- Closes the bottom of an oil sump inside the welded steel base under a die casting machine's shot end. Return oil falls in from above and drains through the front wall.
- Datum: x from the front wall's inner face, y from the centre plane, z from the underside of the base.
- Walls to meet, oil-tight: front wall at x = 0, rear wall at x = 2,375 mm, side walls at y = ±435 mm.
- Flanges along both sides offer a seat at z = 45 mm, from y = ±300 mm outwards. Between them nothing supports the floor.
- The drain hole in the front wall is 90.5 mm in diameter, centred at y = 0, z = 105 mm. It must stay free.
- Load: mineral oil, up to 500 mm deep.
- Needed: 30 a year.

The walls settle the outline, so what remains is the form and the thickness. I use a flat plate of S235, 2,371 x 866 x 8 mm, laser cut and welded to the walls all round. It lies on the two flanges and spans the 600 mm between them. A plate of 2,375 x 870 mm would fill the space between the walls with no play, so it might not drop in. Mine leaves a gap of 2 mm on every side for the weld to bridge.

Oil 500 mm deep presses with 4.3 kPa. A strip across the span then sees 18 N/mm² and sags 0.8 mm. Strength would allow 4 mm, but that sags eight times as much, 6.4 mm, and holds a deeper puddle.

Thickness also has an upper limit. The drain hole begins at z = 59.75 mm and the plate's top lies at 53 mm, which leaves nearly 7 mm for the weld; a plate of 15 mm would cover the hole's edge. The floor has no fall, so the last layer of oil below the drain stays in the sump.

The part in OpenSCAD (millimetres):

```openscad
// Shot base floor. Its z = 0 is the plate's underside, on the flanges: z = 45 from the underside of the base.

$fn = 96;

BASE_X1 = 470;
END_T = 25;
SHOT_X1 = 2900;
SHOT_BEAM_X0 = BASE_X1 + 30;
SHOT_BEAM_L = SHOT_X1 - END_T - SHOT_BEAM_X0;
SHOT_WEB_Y = 450;
SHOT_WEB_T = 15;
WELD_GAP = 2;  // to the wall on every side, so that the plate drops in

module block(x0, x1, y0, y1, z0, z1) {
    translate([min(x0, x1), min(y0, y1), min(z0, z1)])
        cube([abs(x1 - x0), abs(y1 - y0), abs(z1 - z0)]);
}

// The shot base takes the return oil
block(WELD_GAP, SHOT_BEAM_L - WELD_GAP, SHOT_WEB_T - SHOT_WEB_Y + WELD_GAP, SHOT_WEB_Y - SHOT_WEB_T - WELD_GAP, 0, 8);
```
